- A round coloured cap on the outside of each thigh of a toy robot, where the eye expects a hip joint. It carries no mechanism.
- It sits in a 16.3 mm hole that is split along its middle by the seam between two body shells. Datum: where the hole's axis meets the outer surface.
- Inside, each shell has ribs 8.8 to 10.1 mm from the axis, on both sides of the hole. Together they leave slots 1.6 mm wide along the axis, from 3.3 to 4.9 mm below the surface, and 6.8 mm across the seam.
- Moving legs lie behind: keep within 6 mm of the surface.
- A child must not get it off: 90 N pull.
- 200,000 a year.

The shells close round this cap, so it can be trapped without screw or glue. I mould it in ABS as a shallow cup, 16 mm across with a 1.3 mm side wall, and give it two lugs at its foot that lie in the ribs' slots.

The lugs are 6.4 mm wide, 1.4 mm thick and reach 11.6 mm from the axis, past the ribs. At a 90 N pull each takes 45 N about 1.45 mm out from the wall: 65 N mm on a section of 2.1 mm³, or 31 MPa, which ABS stands. Lying across the seam, they also stop the cap turning.

The face is a low dome, 2.4 mm proud at its centre, which leaves little edge to pick at. The foot is 4.8 mm deep, clear of the legs. The mould parts there and needs no slides.

CAD program (FreeCAD, mm):

```python
"""Hip cap."""

import math
import FreeCAD as App
import Part
from FreeCAD import Vector

RIB = 1.3
DRAFT = 1
LUG, LUG_OUT = 1.4, 3.6  # the lugs that hold a cap in a seam
HIP_CAP_D = 16
HIP_CAP_RISE = 2.4
HIP_CAP_FOOT = -4.8


def grade(degrees):
    return math.tan(math.radians(degrees))


def dome(top, x, z):
    """An arc that leaves the axis level at height top and ends at (x, z)."""
    sag = top - z
    radius = (x**2 + sag**2) / (2 * sag)
    half = math.asin(x / radius) / 2
    middle = Vector(radius * math.sin(half), 0, top - radius * (1 - math.cos(half)))
    return Part.Arc(Vector(0, 0, top), middle, Vector(x, 0, z)).toShape()


def cap_lugs(d, foot):
    x, y, inset = d / 5, d / 2 + LUG_OUT, LUG * grade(DRAFT)
    # the wedge narrows along y, so it is turned upright
    lugs = Part.makeWedge(-x, foot, -y, -y + inset, -x + inset,
                          x, foot + LUG, y, y - inset, x - inset)
    lugs.rotate(Vector(0, 0, 0), Vector(1, 0, 0), 90)
    corners = [e for e in lugs.Edges if abs(e.CenterOfMass.z - (foot + LUG / 2)) < 0.01]
    return lugs.makeFillet(1, corners)


r = HIP_CAP_D / 2
wall = Part.makePolygon([
    Vector(r - 0.1, 0, 0.2),
    Vector(r, 0, HIP_CAP_FOOT),
    Vector(r - RIB, 0, HIP_CAP_FOOT),
    Vector(r - RIB - 0.1, 0, -0.7),
])
profile = Part.Wire(wall.Edges + [
    dome(HIP_CAP_RISE - 1.5, r - RIB - 0.1, -0.7),
    Part.LineSegment(Vector(0, 0, HIP_CAP_RISE - 1.5), Vector(0, 0, HIP_CAP_RISE)).toShape(),
    dome(HIP_CAP_RISE, r - 0.1, 0.2),
])
cap = Part.Face(profile).revolve(Vector(0, 0, 0), Vector(0, 0, 1), 360)
cap = cap.fuse(cap_lugs(HIP_CAP_D, HIP_CAP_FOOT)).removeSplitter()

hole_r = (HIP_CAP_D - 2 * RIB + 0.1) / 2
hole = Part.makeCone(hole_r, hole_r - LUG * grade(3), LUG, Vector(0, 0, HIP_CAP_FOOT))
cap = cap.cut(hole).removeSplitter()

result = cap
Part.show(result)
```
